A knob on this screw moves a hand-set slide through 50 mm, 1 mm a turn. Three go into each glue dispenser, 600 a year.

Take the end block's inner face as zero, with the slide on the plus side. The block is 10 thick, with a 6.1 bore. It has 10.5 mm recesses: 3 deep on the knob side, and 3.5 deep on the slide side, open to the top. A bronze washer, 10 × 1, lies in each, and a shim of about 0.5, picked at assembly, goes under the inner one.

The slide's nut is M6, 12 long, and its near end travels from 0 to 50. The knob has a 6 mm bore, 15 deep, starting at -10.5, with an M4 set screw at -13.5.

One of the three hangs upright with the knob on top and carries 25 N, or about 235 N if the head below it catches while rising. End play must stay under 0.1. It is greased.

The upright position decides how the screw is held. A 9 mm collar, 2 thick, lies in the knob-side recess and bears on the washer there, so the weight hangs on solid metal. On the other side a groove takes a 4 mm E-clip, pushed in through the recess's open top. The picked shim takes up the end play.

It is turned from stainless 303 in one piece, 82 long. The groove's 4 mm core is the weakest section in the load path: 235 / 12.6 = 19 MPa.

The M6 thread runs from 2 to 58, behind a 4.7 mm relief. At full travel the nut still holds about 7 mm of full thread.

The journal is 5.96, for the bore and the knob alike. The tail reaches 13.5 into the knob, and a milled flat from -16 to -10.5 takes the set screw, so a burr there does not jam the knob.

CAD program (CadQuery, mm):

```python
"""Feed screw."""

import cadquery as cq

SLIP = 0.04  # a spigot or shaft is this much under its bore
LEAD_IN = 0.5
FEED_D = 6
FEED_L = 58
FEED_COLLAR, FEED_TAIL, FEED_FLAT, FEED_FLAT_SPAN = (9, 2), 24, 2.5, (-16, -10.5)  # the collar lies in the recess on the end block's outer side, so the head hangs on it
THRUST = (10, 1)
THRUST_RECESS = (10.5, 3)
CLIP_GROOVE = (4, 0.75)
END_T = 10

FEED_RELIEF, JOURNAL_D = (4.7, 2), FEED_D - SLIP
THRUST_FACES = (THRUST_RECESS[1] - END_T - THRUST[1], THRUST[1] - THRUST_RECESS[1])  # the washers' outer faces
COLLAR_SPAN = (THRUST_FACES[0] - FEED_COLLAR[1], THRUST_FACES[0])
GROOVE_SPAN = (THRUST_FACES[1], THRUST_FACES[1] + CLIP_GROOVE[1])
FEED_SECTION = [
    (0, -FEED_TAIL), (JOURNAL_D, -FEED_TAIL), (JOURNAL_D, COLLAR_SPAN[0]), (FEED_COLLAR[0], COLLAR_SPAN[0]), (FEED_COLLAR[0], COLLAR_SPAN[1]), (JOURNAL_D, COLLAR_SPAN[1]),
    (JOURNAL_D, GROOVE_SPAN[0]), (CLIP_GROOVE[0], GROOVE_SPAN[0]), (CLIP_GROOVE[0], GROOVE_SPAN[1]), (JOURNAL_D, GROOVE_SPAN[1]), (JOURNAL_D, 0),
    (FEED_RELIEF[0], 0), FEED_RELIEF, (FEED_D, FEED_RELIEF[1]), (FEED_D, FEED_L), (0, FEED_L)]  # (diameter, z)

screw = (
    cq.Workplane("XZ")
    .polyline([(d / 2, z) for d, z in FEED_SECTION])
    .close()
    .revolve(360, (0, 0, 0), (0, 1, 0))
)
screw = screw.faces("<Z").edges().chamfer(LEAD_IN)
screw = screw.faces(">Z").edges().chamfer(0.7)
screw = screw.edges("%CIRCLE").edges(cq.selectors.RadiusNthSelector(-1)).chamfer(0.3)

flat = (
    cq.Workplane("XY", origin=(FEED_FLAT, 0, FEED_FLAT_SPAN[0]))
    .box(FEED_D - FEED_FLAT, FEED_D, FEED_FLAT_SPAN[1] - FEED_FLAT_SPAN[0], centered=(False, True, False))
)

result = screw.cut(flat)
```
